This shaft turns a tote-pulling finger through 90 degrees and holds it against the pull; two per robot make 1,000 a year. Take the finger's back face as zero, with the motor behind it. The finger is 8 mm thick, with an 8 mm hole and a 3 mm cross pin at mid-thickness. Behind it come a 20 mm sleeve with a 10.2 mm bore, and then a housing with two 10 mm flanged plain bushes, 34 mm over the flanges. The motor's face is at 68.2 mm, and its 6 mm output, 10 mm long with a flat, points at the finger. The motor gives up to 3 N m but its bearings can't take thrust. A jammed tote pulls the finger away from the motor with 293 N, about 50 mm off the axis.

The pull must end in the housing, not in the motor. So the shaft has a 16 mm head behind the rear bush, and its shoulder bears on the bush's flange at under 3 MPa. The head doubles as the coupling: a 6 mm bore, 9 mm deep, slides over the motor's output, and an M3 set screw on the flat passes the torque. Once tight, that screw grips lengthways too, and the shaft has 0.4 mm of end play, so the pull could reach the motor before the shoulder bears. At assembly the finger must therefore be drawn away from the motor until the shoulder sits on the flange, and held there while the screw is tightened. A 2 mm gap to the motor's face keeps the head off it.

The journal is 9.96 mm. The front end steps down to 7.98 mm for the finger, with the 3 mm pin hole through it.

That step is the weakest section: 293 N x 50 mm over 49.9 mm³ is about 295 MPa. Mild steel would yield there, so I turn the shaft from 42CrMo4 and blacken it. The pin hole lies along the neutral axis of that bending, where it costs little strength.

The model, in FreeCAD:

```python
"""Finger shaft."""

import FreeCAD as App
import Part
from FreeCAD import Vector

X, Y, Z = Vector(1, 0, 0), Vector(0, 1, 0), Vector(0, 0, 1)
FINGER_X = 385.2
FINGER_T = 8
FINGER_BLOCK = (332, 32, 26, 40)
FINGER_MOTOR_X = 317
SPRING_PIN_D = 3


def drill(d, depth, point, out):
    """A hole that goes into the face at this point; it starts 1 mm outside."""
    return Part.makeCylinder(d / 2, depth + 1, point + out, -out)


def lathe(points):
    """A body of revolution about z through points (diameter, z)."""
    profile = [Vector(d / 2, 0, z) for d, z in points]
    face = Part.Face(Part.makePolygon(profile + profile[:1]))
    return face.revolve(Vector(0, 0, 0), Z, 360)


def make_finger_shaft():
    head, neck = FINGER_MOTOR_X + 2 - FINGER_X, FINGER_BLOCK[0] - 1.2 - FINGER_X
    shaft = lathe([(0, head), (15, head), (16, head + 0.5), (16, neck), (9.96, neck), (9.96, 0), (7.98, 0), (7.98, FINGER_T - 0.5), (6.98, FINGER_T), (0, FINGER_T)])
    shaft = shaft.cut(drill(6, 9, Vector(0, 0, head), -Z))
    shaft = shaft.cut(drill(3, 7, Vector(8, 0, head + 4), X))
    shaft = shaft.cut(drill(SPRING_PIN_D, 10, Vector(0, 5, FINGER_T / 2), Y))
    return shaft


result = make_finger_shaft()
Part.show(result)
```
